- Holds two batteries side by side in a child's kart: together 151 mm long, 130 mm wide, 94 mm high and 4.2 kg, with edges rounded to 2.5 mm.
- Datum: the middle of the battery bay, at the height of the frame tubes' axes.
- Two 20 mm tubes run lengthwise, axes 77.5 mm to the left and right. The holder is welded to them.
- Cross members leave at least 86 mm free ahead and behind. Behind the front one, two ears of the brake's bracket, 3 to 33 mm to the right, reach 2 mm above the datum and leave 81 mm.
- A brake band sits close below. Its top is 6 mm under the datum, centred 14 mm ahead and 18 mm to the right.
- A brake guard hangs under the holder on four M4 fixings, 59 mm apart lengthwise and 48 mm across, centred over the band.
- A 25 mm strap goes round batteries and holder, 41 mm behind the datum, inside the tubes.
- Bumps triple the weight, to 124 N.
- 30,000 a year.

The tubes leave 135 mm between them, and the batteries need 130 mm. A folded tray in 1.5 mm DC01 fits: 135 mm wide outside and 132 mm inside, so the batteries have 2 mm of play. Lengthwise it is 153 mm inside, again 2 mm.

Height is tight because of the brake. The underside lies 4 mm below the tubes' axes, which leaves 2 mm over the band, so the bottom stays flat with no ribs. The four flanges are 14 mm high. They reach the top of the tubes, stop the batteries from sliding, and give the weld an upright face.

The sheet is pierced and blanked, then bent with a 1.5 mm inside radius, which clears the batteries' rounded edges. The corners are left open, so the bends don't meet. A 29 mm notch in each side passes the strap. Four 4 mm holes take press-in studs for the guard, masked during painting.

The part in OpenSCAD (millimetres):

```openscad
// Tray. The origin is the middle of its underside, 4 mm below the brief's datum, with x to the rear, y to the right and z up.
//
// TRAY_AT is that origin's place in the kart: from the front axle, the kart's middle and the tubes' axes. The brake sits on the rear axle, at WHEELBASE.

$fn = 96;

WHEELBASE = 730;
GUARD_STUDS = [59, 48];
TRAY_AT = [744, -18, -4];
TRAY = [156, 135, 14];
TRAY_T = 1.5;
STRAP_X = 41;
STRAP_W = 25;
STUD_D = 4;
CORNER_R = 1;
SIDES = [-1, 1];  // left, right
eps = 0.1;

length = TRAY[0];
width = TRAY[1];
height = TRAY[2];
t = TRAY_T;

module rounded_square(size, r) {
    offset(r = r) offset(delta = -r) square(size, center = true);
}

module channel(length, width, height, t) {
    intersection() {
        // all bends are square, with an inside radius of one thickness
        rotate([90, 0, 0])
            linear_extrude(width + 2 * eps, center = true)
                difference() {
                    translate([0, height]) rounded_square([length, 2 * height], 2 * t);
                    translate([0, height + t]) rounded_square([length - 2 * t, 2 * height], t);
                }

        // upper corners of the flanges
        rotate([90, 0, 90])
            linear_extrude(length + 2 * eps, center = true)
                hull() {
                    translate([-width / 2, -eps]) square([width, eps]);
                    for (side = SIDES)
                        translate([side * (width / 2 - CORNER_R), height - CORNER_R])
                            circle(CORNER_R);
                }
    }
}

module strap(w, depth) {
    linear_extrude(3 * height, center = true)
        rounded_square([w, depth], CORNER_R);

    // upper corners of the flanges
    rotate([90, 0, 0])
        linear_extrude(depth, center = true)
            difference() {
                translate([-w / 2 - CORNER_R, height - CORNER_R])
                    square([w + 2 * CORNER_R, 2 * CORNER_R]);
                for (side = SIDES)
                    translate([side * (w / 2 + CORNER_R), height - CORNER_R])
                        circle(CORNER_R);
            }
}

difference() {
    // two crossed channels, with the inner corners between their flanges rounded
    union() {
        channel(length, width - 7 * t, height, t);
        rotate([0, 0, 90]) channel(width, length - 7 * t, height, t);

        linear_extrude(t)
            for (x = SIDES, y = SIDES)
                translate([x * (length - 7 * t) / 2, y * (width - 7 * t) / 2])
                    difference() {
                        square(2 * CORNER_R, center = true);
                        translate([x * CORNER_R, y * CORNER_R]) circle(CORNER_R);
                    }
    }

    // the strap passes inside the bay tubes
    for (side = SIDES)
        translate([STRAP_X, side * (width / 2 + 11), 0])
            strap(STRAP_W + 4, 30);

    // studs
    translate([WHEELBASE - TRAY_AT[0], -TRAY_AT[1], 0])
        for (x = SIDES, y = SIDES)
            translate([x * GUARD_STUDS[0] / 2, y * GUARD_STUDS[1] / 2, 0])
                cylinder(h = 4 * t, d = STUD_D, center = true);
}
```
